- Connects a soft drain hose, anywhere from 6.4 to 9 mm bore, to a port in the top of a waste bottle cap.
- Datum: the port's axis, at the cap's top face.
- Port: 1/8 NPT in PTFE, 10.24 mm at the mouth, taper 1:16, 10 mm deep. It must seal dry.
- An earth post, 9.7 mm across and 37.5 mm high, stands 14 mm to one side; the hose should lead away from it. The post is fitted after the barb, whose bent spout would hit it while being screwed in.
- Flow: 0.5 l/min by gravity.
- Loads at the hose end: 50 N along it when the hose is pushed on, 20 N sideways.
- Wetted by methanol, acetonitrile, water and dilute acids at 5 to 40 °C.
- 3,000 pieces a year.

The hose has to point one way, and a taper thread can stop at any angle, so I let its flanks do the sealing. At the port's mouth the barb is 10.34 mm, 0.1 mm tight, and the rim stays 0.7 mm clear.

PP suits the media and moulds well. The mould parts in the plane of the 25° bend. Two tapered pins form the bore and meet at the knee, where it is narrowest at 4 mm. The ten grip grooves open toward the mould halves.

Two cones cover the hose range: a 9.6 mm edge for small bores and a 12.4 mm edge for large ones. A 6.4 mm hose stretches by half, so it must be soft.

The thread root is the weak section. With the tip 51 mm up, 20 N makes 1,020 N mm and about 15 MPa, half of what PP yields at.

The part in FreeCAD (millimetres):

```python
"""Hose barb."""

import FreeCAD as App
import Part
from FreeCAD import Vector
from math import copysign, cos, radians, sin, tan

NPT_TAPER = 1 / 16
NPT_TIP_D, NPT_L = 9.9, 7  # flat roots, 0.6 deep, crush the port's crests, so that it seals dry
RIM_D, RIM_FROM, RIM_TO = 13.4, 0.7, 1.5  # gap under the rim
GRIP_D, GRIP_H, GROOVES, GRIP_GROOVE_W, GRIP_GROOVE_DEPTH = 12, 14.5, 10, 1.6, 0.7
NECK_D, KNEE_Z, BEND, BEND_R = 10.4, 21.5, 25, 25
CONES = [(12.4, 9.5), (12.4, 10), (8.4, 18.5), (8.2, 23.5), (9.6, 23.5), (9.6, 24), (7, 29), (6.6, 32.5)]  # diameter, way from the knee
SPOUT_L = CONES[-1][1]
INLET_D, INLET_KNEE_D, OUTLET_D, OUTLET_KNEE_D = 4.6, 4, 5.2, 4.6
KNEE = App.Placement(Vector(0, 0, KNEE_Z), App.Rotation(Vector(0, 1, 0), BEND))


def half_section(*points):
    """The outline of a round feature, from (diameter, height) pairs."""
    outline = [Vector(d / 2, 0, z) for d, z in points]
    return Part.Face(Part.makePolygon(outline + outline[:1]))


def revolved(*points):
    """A round body about Z, from (diameter, height) pairs."""
    return half_section(*points).revolve(Vector(0, 0, 0), Vector(0, 0, 1), 360)


def barb_bores():
    """Two tapered bores that meet at the knee, on a face square to the spout."""
    outlet = Part.makeCone(OUTLET_D / 2, OUTLET_KNEE_D / 2, NPT_L + KNEE_Z + 2, Vector(0, 0, -NPT_L))
    beyond_knee = Part.makeBox(20, 20, 20, Vector(-10, -10, 0)).transformed(KNEE.toMatrix())
    inlet = Part.makeCone(INLET_KNEE_D / 2, INLET_D / 2, SPOUT_L)
    return outlet.cut(beyond_knee), inlet.transformed(KNEE.toMatrix())


spout_from = CONES[0][1]
taper = [(NPT_TIP_D + (NPT_L + z) * NPT_TAPER, z) for z in (0.8 - NPT_L, RIM_FROM)]

grip = Part.makeCylinder(GRIP_D / 2, GRIP_H - RIM_TO, Vector(0, 0, RIM_TO))
# the grooves open toward the two mould halves
groove_at = (GRIP_D + GRIP_GROOVE_W) / 2 - GRIP_GROOVE_DEPTH
groove_r = GRIP_GROOVE_W / 2
for i in range(GROOVES):
    angle = radians((i + 0.5) * 360 / GROOVES)
    x, y = groove_at * cos(angle), groove_at * sin(angle)
    left, right = Vector(x - groove_r, y, RIM_TO), Vector(x + groove_r, y, RIM_TO)
    out = Vector(0, copysign(GRIP_D, y), 0)
    root = Part.Arc(left, Vector(x, y - copysign(groove_r, y), RIM_TO), right).toShape()
    sides = Part.makePolygon([right, right + out, left + out, left])
    groove = Part.Face(Part.Wire([root] + sides.Edges))
    grip = grip.cut(groove.extrude(Vector(0, 0, GRIP_H - RIM_TO)))

thread = revolved((0, -NPT_L), (NPT_TIP_D - 1.6, -NPT_L), *taper, (RIM_D, RIM_FROM), (RIM_D, RIM_TO), (0, RIM_TO))

bend_l = BEND_R * tan(radians(BEND / 2))  # from the knee to each end of the bend
neck_from = Vector(0, 0, GRIP_H)
bend_from = Vector(0, 0, KNEE_Z - bend_l)
bend_mid = bend_from + Vector(BEND_R * (1 - cos(radians(BEND / 2))), 0, BEND_R * sin(radians(BEND / 2)))
bend_to = KNEE.multVec(Vector(0, 0, bend_l))
neck_to = KNEE.multVec(Vector(0, 0, spout_from))
spine = Part.Wire([
    Part.LineSegment(neck_from, bend_from).toShape(),
    Part.Arc(bend_from, bend_mid, bend_to).toShape(),
    Part.LineSegment(bend_to, neck_to).toShape(),
])
neck_profile = Part.Wire(Part.makeCircle(NECK_D / 2, neck_from))
neck = spine.makePipeShell([neck_profile], True, False)

spout = revolved((0, spout_from), *CONES, (0, SPOUT_L))
spout = spout.makeFillet(0.4, [e for e in spout.Edges if e.CenterOfMass.z > SPOUT_L - 0.01])
spout = spout.transformed(KNEE.toMatrix())

barb = grip.multiFuse([thread, neck, spout]).removeSplitter()
for bore in barb_bores():
    barb = barb.cut(bore)

result = barb
Part.show(result)
```
